- Fixed mark against which the user reads the drilling depth on a drill press's turning scale.
- Datum: the feed shaft's axis, where it leaves the head's side face.
- Seat: a flat machined pad on that face, toward the machine's front, reaching 47 mm from the axis.
- Two 2 mm grooved rivets with 3.5 mm heads go into the pad, 39.5 mm from the axis toward the front, 5 mm above and 5 mm below its level.
- The scale runs round a 56 mm ring that turns only 0.5 mm off the pad. The head of the scale's own rivet sweeps to 29.8 mm from the axis.
- One millimetre of feed moves the scale by 1.96 mm.
- No load; wiped clean of chips and cutting fluid, so the mark must not rub off.
- Quantity: 5,000 a year.

A mark that survives wiping has to be cut in, not printed. The laser engraves the arrow 0.3 mm deep and cuts the outline from the same 0.5 mm aluminium strip, which does not rust and needs no paint or press tool.

The plate is a piece of a ring, 25 degrees wide, from 31.5 to 46.5 mm off the axis. The inner edge follows the scale's curve. It has to stay outside the 28 mm radius of the ring: the strip is as thick as the gap behind the ring and would rub there. At 31.5 mm it also stays in view beyond the scale's rivet.

The arrow points at the axis and ends 1 mm from the inner edge. Its shaft is 0.3 mm wide, which equals 0.3 / 1.96 = 0.15 mm of feed, finer than the eye needs for whole millimetres.

Two 2.2 mm holes, one on each side of the arrow, take the rivets and keep the plate from turning.

CAD program (CadQuery, mm):

```python
"""Depth pointer."""

import math
import cadquery as cq

SCALE_T = 0.5
TICK_DEEP = 0.3
TICK_W = 0.3
POINTER_R, POINTER_RIVETS = (31.5, 46.5), [(-39.5, -5), (-39.5, 5)]
RIVET_CLEAR = 2.2
POINTER_SPAN, POINTER_ARROW = 25, (3 - POINTER_R[1], -POINTER_R[0] - 5, -POINTER_R[0] - 1, 0.9)  # the arrow's tail, barbs, point and half width

(near, far), (tail, barb, point, half), shaft = POINTER_R, POINTER_ARROW, TICK_W / 2
c, s = math.cos(math.radians(POINTER_SPAN / 2)), math.sin(math.radians(POINTER_SPAN / 2))

pointer = (
    cq.Workplane("XY")
    .moveTo(-near * c, near * s)
    .lineTo(-far * c, far * s)
    .threePointArc((-far, 0), (-far * c, -far * s))
    .lineTo(-near * c, -near * s)
    .threePointArc((-near, 0), (-near * c, near * s))
    .close()
    .extrude(SCALE_T)
)
pointer = (
    pointer.faces(">Z")
    .workplane(origin=(0, 0, SCALE_T))
    .pushPoints(POINTER_RIVETS)
    .hole(RIVET_CLEAR)
)
arrow = (
    cq.Workplane("XY", origin=(0, 0, SCALE_T))
    .polyline([(tail, -shaft), (barb, -shaft), (barb, -half), (point, 0), (barb, half), (barb, shaft), (tail, shaft)])
    .close()
    .extrude(-TICK_DEEP)
)

result = pointer.cut(arrow)
```
